Between a robot's main arm and its round elbow housing sits a short box neck, 90 mm deep, and this is its lower wall. It fills the space between two 8 mm side plates with inner faces 104 mm apart, from the arm's flat end plate to the housing, a 250 mm tube whose axis stands 222 mm from that plate. A 50 kg bag at full reach bends the neck with about 1,000 N m, some two million times a year, and 60 necks are built yearly.

Bending presses on the lower wall. With the upper and lower walls 85 mm apart, middle to middle, the push is 1,000 / 0.085 = 11.8 kN. If this 104 x 5 mm section took all of it, the stress would be 23 MPa. The 8 mm side plates take a good part, so 5 mm is enough.

The piece is S235 plate, laser-cut and welded all round. The end at the arm is straight. The other is cut to an arc of 250.2 mm diameter, which follows the tube with a gap of 0.1 mm, so the weld has no wide gap to fill. The wall is about 97 mm long in the middle and 108 mm at its edges. It has no holes, because leads can leave through the upper wall.

The model, in build123d:

```python
"""Neck bottom."""

from build123d import *

UPPER_ARM = 1410
WELD_GAP = 0.2
GROMMET_HOLE = 40
TIP_X = 1176
TIP_T = 12
NECK_W = 120
NECK_T = 5
NECK_LEAD_X = 1238
SIDE_T = 8  # the neck's side plates, which help to carry each bag's moment into the round housing
ELBOW_D = 250
CENTRE = [(0, 0)]
CUT = Mode.SUBTRACT


def block(x0, x1, y0, y1, z0, z1, mode=Mode.ADD):
    with Locations((x0, y0, z0)):
        Box(x1 - x0, y1 - y0, z1 - z0, align=Align.MIN, mode=mode)


def boss(d, z0, z1, spots=CENTRE, plane=Plane.XY, mode=Mode.ADD):
    with Locations([plane.location * Pos(x, y, (z0 + z1) / 2) for x, y in spots]):
        Cylinder(d / 2, abs(z1 - z0), mode=mode)


def holes(d, z0, z1, spots=CENTRE, plane=Plane.XY):
    boss(d, z0, z1, spots, plane, CUT)


with_way = False

with BuildPart() as part:
    block(TIP_X + TIP_T - UPPER_ARM, -ELBOW_D / 4, SIDE_T - NECK_W / 2, NECK_W / 2 - SIDE_T, 0, NECK_T)
    holes(ELBOW_D + WELD_GAP, 0, NECK_T)
    if with_way:
        holes(GROMMET_HOLE, 0, NECK_T, [(NECK_LEAD_X - UPPER_ARM, 0)])

result = part.part
```
